Pupils rest a trombone on the end of its slide. The tube there is a U-shaped crook, 15 mm in diameter, whose outermost line is an arc of 56 mm radius. We need a plate on the crook's foremost point that protects the thin tube and carries a small peg for a rubber bumper.

The peg has a 2.5 mm foot that enters the plate at the foremost point, and a 5 mm collar that rests on its face. The instrument's 15 N goes through the peg, more when it is put down hard. The crook is clear for 30 mm to each side of that point; beyond it comes the water key. The plate is seen and handled, and gets wet. Annual quantity 1,000.

The plate spreads the peg's push along the crook so that it does not dent one spot. It is 44 mm long, well inside the clear length, 6 mm wide at the middle and 3 mm toward the rounded ends.

It is cut flat from 0.8 mm nickel silver sheet and rolled to a 56 mm inside radius, so it follows the crook's arc. Curving it across the tube as well would need a forming die. Left straight that way, its edges stand 7.5 - √(7.5² - 3²) = 0.6 mm off the tube at the widest point. A solder fillet has to fill that wedge, and the narrow shape keeps it small.

A 2.6 mm hole at the centre takes the peg's foot with 0.1 mm for braze. The peg's collar covers the hole.

The part in CadQuery (millimetres):

```python
"""Guard. The origin is the centre of the crook's arc; the foremost point lies 56 mm from it along +X, and the plate's length runs along Y."""

import cadquery as cq

GAP = 0.1  # solder room on a diameter
SPAN = 97
OUTER_D = 15
CROOK_R = SPAN / 2
GUARD_T, GUARD_W, GUARD_END_W, GUARD_L = 0.8, 6, 3, 44
PEG_FOOT_D = 2.5
FLANGE_L = 64
GUARD_R = CROOK_R + OUTER_D / 2

half = (GUARD_L - GUARD_END_W) / 2
outline = (
    cq.Workplane("YZ")
    .moveTo(-half, -GUARD_END_W / 2)
    .threePointArc((0, -GUARD_W / 2), (half, -GUARD_END_W / 2))
    .threePointArc((GUARD_L / 2, 0), (half, GUARD_END_W / 2))
    .threePointArc((0, GUARD_W / 2), (-half, GUARD_END_W / 2))
    .threePointArc((-GUARD_L / 2, 0), (-half, -GUARD_END_W / 2))
    .close()
    .moveTo(0, 0)
    .circle((PEG_FOOT_D + GAP) / 2)
    .extrude(2 * GUARD_R)
)

# the drum's seam is turned to -X, clear of the guard
drum = cq.Workplane("XY").cylinder(2 * FLANGE_L, GUARD_R).rotate((0, 0, 0), (0, 0, 1), 180)
skin = drum.intersect(outline).faces(">X").val()

# thickened along the drum's radius, so the edges and the hole stay square to the skin
result = cq.Workplane(obj=skin.thicken(GUARD_T))
```
